Six electric thrusters drive an underwater vehicle, and each needs a dry motor housing that holds out 0.8 MPa of sea water; 240 a year. Distances count back from its front mounting face. A flat carrier, 5 or 6 thick, bears on that face with a 24.2 mm centre hole and three M3 screws on a 17 mm radius. The stator is 40 across and 25 long, begins at 15 and is bonded in; its windings, 36.8 across, reach forward to 11.4. A 6 mm shaft passes out at the front. It runs in a 15 x 5 bearing that lies from 5 to 10, and is sealed by two lip seals, 16 x 5, that are fitted from the front. A tail cap carries the rear bearing. Its 42 mm spigot enters 7.5 deep; the 40 mm one beyond it ends 15.5 deep, at 45.5, and carries an O-ring in a groove 11.3 to 13.4 from the open end. Two radial M3 screws hold the cap 4 from that end. The motor gives 0.35 N m, and the propeller pushes 30 N either way.

Bearing, stator and tail cap must share one axis, or the rotor rubs. I turn the pod from 6061 bar and open it fully to the rear, so all three seats are cut in one chucking. It is then hard anodised against the sea. The coat is 0.04 thick and half of it grows outward, so a bearing seat turned to 15.00 would close to 14.96 and pinch the 15 mm bearing. I turn the seat to 15.05 before the coat, which leaves 15.01.

The outside is 46 across over a 40.1 bore. That leaves a wall of 2.95, which sees 0.8 × 23 / 2.95 = 6 MPa. The stator stops on a shoulder at 15, with a 37.4 mm recess ahead of it for the windings.

The front wall is 10 thick. The carrier's three screw holes are drilled 8 deep, so 2 mm of metal still keeps the water out. A nose, 24 across and 6 long, centres the pod in its carrier and gives the two seals their length.

At the rear a 42 mm step and a slope lead the cap's O-ring into the bore. The two screw holes pass through this step, on the wet side of the ring.

CAD program (OpenSCAD, mm):

```openscad
// Pod. z = 0 is its front mounting face and z points forward, so distances back from that face are negative here.

$fn = 96;
eps = 0.01;

PITCH = 0.5;  // M3, ISO 261, coarse
CLEAR = 3.4;  // M3, ISO 273, medium
SIGNS = [1, -1];

SPOKES = [0, 120, 240];
POD_SCREW_R = 17;
POD_THREAD = 7;
POD_D = 46;
POD_BORE = 40.1;
POD_NOSE_D = 24;
POD_NOSE = 6;
POD_WALL = 10;
STATOR_Z = -15;
POD_L = 61;
TAIL_STEP = 42;
TAIL_SCREW_Z = 4;
POD_BEARING = [6, 15, 5];  // 696
POD_SEAT = POD_BEARING[1] + 0.05;  // before hard anodising, which closes it by 0.04
POD_SEAL = [6, 16, 5];  // two seals in tandem, with grease between them
POD_THROAT = 12;
SEAL_FLOOR = POD_NOSE - 2 * POD_SEAL[2];

// Turned outlines: diameter, z, chamfer
POD_OUTSIDE = [
    [POD_D, -POD_L, 0.3],
    [POD_D, 0, 2],
    [POD_NOSE_D, 0],
    [POD_NOSE_D, POD_NOSE, 1]
];
TAIL_MOUTH = [[TAIL_STEP, 0], [TAIL_STEP, 8], [POD_BORE + 1, 8], [POD_BORE, 9.5]];  // z from the open end
POD_INSIDE = [
    for (p = TAIL_MOUTH) [p[0], p[1] - POD_L],
    [POD_BORE, STATOR_Z],
    [37.4, STATOR_Z],
    [37.4, -POD_WALL],
    [POD_SEAT, -POD_WALL, 0.4],
    [POD_SEAT, -5],
    [POD_THROAT, -5],
    [POD_THROAT, SEAL_FLOOR],
    [POD_SEAL[1], SEAL_FLOOR],
    [POD_SEAL[1], POD_NOSE, 0.5]
];

function unit(v) = v / norm(v);

// A turned outline (diameter, z, chamfer), rising in z, as [radius, z] with its chamfers drawn.
function bevelled(outline, bore = false) =
    let (
        points = [for (p = outline) [p[0] / 2, p[1]]],
        inward = [bore ? 1 : -1, 0],
        last = len(points) - 1
    )
    [
        for (k = [0 : last])
            let (corner = points[k])
            each len(outline[k]) < 3
                ? [corner]
                : [
                    corner + outline[k][2] * (k > 0 ? unit(points[k - 1] - corner) : inward),
                    corner + outline[k][2] * (k < last ? unit(points[k + 1] - corner) : inward)
                ]
    ];

// The half section of a turned piece.
module half_section(outside, inside) {
    skin = bevelled(outside);
    bore = bevelled(inside, true);
    polygon(concat(skin, [for (k = [len(bore) - 1 : -1 : 0]) bore[k]]));
}

// What a tapped hole takes away, downward from z = 0: the thread, and the core hole beyond it.
module tapped(d, depth, pitch) {
    drilled = depth + 2 * pitch;
    translate([0, 0, -depth])
        cylinder(d = d, h = depth + eps);
    translate([0, 0, -drilled])
        cylinder(d = d - pitch, h = drilled + eps);
}

module pod() {
    difference() {
        rotate_extrude($fn = 192)
            half_section(POD_OUTSIDE, POD_INSIDE);

        for (s = SIGNS)
            translate([s * POD_D / 2, 0, TAIL_SCREW_Z - POD_L])
                rotate([0, -s * 90, 0])
                    translate([0, 0, -eps])
                        cylinder(d = CLEAR, h = POD_WALL + eps);

        for (a = SPOKES)
            translate([POD_SCREW_R * cos(a), POD_SCREW_R * sin(a), 0])
                tapped(3, POD_THREAD, PITCH);
    }
}

pod();
```
